In a welding head, a 5 mm copper coolant tube also carries the weld current. This piece joins the electrode cable to it. Datum: the tube's centre, y up and x sideways.

- Current: 55 A steady, 100 A at 40% duty.
- Cable end: a flat M4 lug, 1.5 mm thick with an 8 mm palm, held by an M4 x 8 screw over a 0.5 mm spring washer. The lug must come off for service; the joint to the tube need not.
- The lug hangs below the tube, with its screw along x at y -10.
- At assembly a block with an upright slot is slid over tube and terminal, before the lug goes on. The slot is 9 mm wide with full round ends and runs from y 4.5 to y -17.
- Yearly need: 200.

Copper is the choice for 100 A and for soldering to a copper tube. The piece is a solid block milled from bar, 10 mm long, with a 5.1 mm bore that leaves a 0.05 mm solder gap all round.

The slot sets the outline. The block is 8 mm wide, and its two top corners are rounded to 3 mm, so they reach 4.41 mm from the centre inside the slot's 4.5 mm round. The bottom ends at y -14.

Below the tube the block steps back to a 6 mm thick ear. The step gives the lug a flat face, and the ear carries the M4 thread right through. An 8 mm screw less lug and washer leaves 6 mm, so the whole thread is used. At 100 A the ear's 6 x 10 mm section sees 1.7 A/mm².

The model, in build123d:

```python
"""Terminal. A solid block, soldered on the coolant tube (along Z); the electrode cable's lug is screwed flat on its ear."""

from build123d import *

CORNER = 1.3  # inside corners that a 2.5 mm cutter leaves
COOLANT_D = 5
BRAZE_GAP = 0.1
TERMINAL_L, TERMINAL_R, TERMINAL_EAR, TERMINAL_DROP = 10, 4, (-2, 4), 10
LUG_PALM = 8


def cylinders(points, d, start, end, plane=Plane.XY, mode=Mode.SUBTRACT):
    """Holes, or with Mode.ADD bosses, from start to end along the plane's normal."""
    with Locations(*[plane.location * Location((*p, (start + end) / 2)) for p in points]):
        Cylinder(d / 2, abs(end - start), mode=mode)


def layer(sketch, start, end, mode=Mode.ADD, plane=Plane.XY):
    extrude(plane.offset(start).location * sketch, amount=end - start, dir=plane.z_dir, mode=mode)


def nearest(sketch, points):
    return [sketch.vertices().sort_by_distance((*p, 0))[0] for p in points]


def outline(points, radii=()):
    """A polygon whose corners have these radii, in turn."""
    with BuildSketch() as sketch:
        with BuildLine():
            Polyline(*points, close=True)
        make_face()
        for point, r in zip(points, radii):
            if r:
                fillet(nearest(sketch, [point]), r)
    return sketch.sketch


(seat, back), r, end = TERMINAL_EAR, TERMINAL_R, -TERMINAL_DROP - LUG_PALM / 2
with BuildPart() as part:
    layer(outline([(-r, r), (back, r), (back, end), (seat, end), (seat, -r), (-r, -r)], [3, 3, 1, 0, CORNER, 0.5]), -TERMINAL_L / 2, TERMINAL_L / 2)
    cylinders([(0, 0)], COOLANT_D + BRAZE_GAP, -TERMINAL_L, TERMINAL_L)
    cylinders([(-TERMINAL_DROP, 0)], 4, seat, back, Plane.YZ)

result = part.part
```
